Left and right landing legs of a spraying drone need a tie at mid-height, which also carries the radars. Measured from its middle, the leg axes lie at ±133.8 mm; each leg has a tee with a 25.1 mm round socket, open from 39 to 17 mm short of the leg's axis, and an M4 cross bolt 29 mm short of it. Two 8 mm wide clamps for 25 mm round stock grip it at ±25 mm and hold up to 240 g of radar, standing at full weight pulls it with about 40 N, it gets mud and fertiliser, and two per aircraft make 3,000 a year.

Forty newtons is almost nothing, so mass and the fit in the sockets decide. A solid 25 mm bar would weigh about 310 g. A tube with a 1.5 mm wall weighs 70 g, and at 111 mm² of section it sees 0.4 MPa.

The outside stays at 25 mm for the tees and the radar clamps. The length is 233.5 mm, so that both ends stand on the floors of their sockets with 22 mm of engagement. Two 4.2 mm cross holes, 104.8 mm from the middle, take the M4 bolts and leave 10 mm of tube beyond them.

I saw it from 6061-T6 tube, drill both holes in one jig so that they are parallel, and anodise it against fertiliser. There is nothing to bend or weld, so a damaged one is quickly replaced.

CAD program (build123d, mm):

```python
"""Crossbar."""

import math
from collections import namedtuple
from build123d import *

PLATE = 3
RAIL_H = 40
FRONT_Z = 365
FLOOR_TOP = FRONT_Z - RAIL_H / 2
FLOOR_Z = FLOOR_TOP - PLATE
LEG_D = 25
LEG_WALL = 1.5
FOOT_X = 164
LEG_LEAN = 10
LEG_TOP_X = FOOT_X - (FLOOR_Z - LEG_D / 2) * math.tan(math.radians(LEG_LEAN))
CROSS_D, CROSS_Z, CROSS_GAP = 25, 184, 17
TEE_X = LEG_TOP_X + (FLOOR_Z - CROSS_Z) * math.tan(math.radians(LEG_LEAN))
TEE_BOLT = 29
Y = Vector(0, 1, 0)


def facing(at, way, across=None):
    """A place whose z axis points along way."""
    return Plane(at, x_dir=across, z_dir=way).location


Drilling = namedtuple("Drilling", "at along d depth tap thread finish pitch", defaults=(0, 0, "", 0))


def plain(at, along, d, depth, finish=""):
    return Drilling(Vector(at), Vector(along), d, depth, finish=finish)


def drill(holes):
    """Drilled holes, each with the drill's point; threads at their major diameter."""
    for hole in holes:
        radius, wide = hole.d / 2, (hole.tap or hole.d) / 2
        steps = [(wide, hole.thread), (radius, hole.thread)] if 0 < hole.thread < hole.depth else []
        side = [(0, -0.01), (wide, -0.01), *steps, (radius if steps else wide, hole.depth), (0, hole.depth + 0.6 * radius)]
        add(Solid.revolve(Face(Wire.make_polygon([(r, 0, z) for r, z in side])), 360, Axis.Z).moved(facing(hole.at, hole.along)), mode=Mode.SUBTRACT)


def outline(points, plane=Plane.XY, radius=0):
    """A sketch of straight sides, its corners rounded."""
    turn = sum(a[0] * b[1] - b[0] * a[1] for a, b in zip(points, [*points[1:], points[0]]))
    with BuildSketch(plane) as sketch:
        Polygon(*(points if turn > 0 else points[::-1]), align=None)
        if radius:
            fillet(sketch.vertices(), radius)
    return sketch.sketch


def turn(profile, axis=Axis.Z, mode=Mode.ADD):
    """A body of revolution from (radius, place along the axis)."""
    if axis == Axis.Z:
        revolve(outline(profile, Plane.XZ), axis, mode=mode)
    else:
        revolve(outline([(along, r) for r, along in profile]), axis, mode=mode)


CROSS_HALF = TEE_X - CROSS_GAP
CROSS_HOLES = [plain((way * (TEE_X - TEE_BOLT), -CROSS_D / 2, 0), Y, 4.2, CROSS_D + 1) for way in (-1, 1)]

with BuildPart() as part:
    turn([(CROSS_D / 2 - LEG_WALL, -CROSS_HALF), (CROSS_D / 2, -CROSS_HALF), (CROSS_D / 2, CROSS_HALF), (CROSS_D / 2 - LEG_WALL, CROSS_HALF)], Axis.X)
    drill(CROSS_HOLES)

result = part.part
```
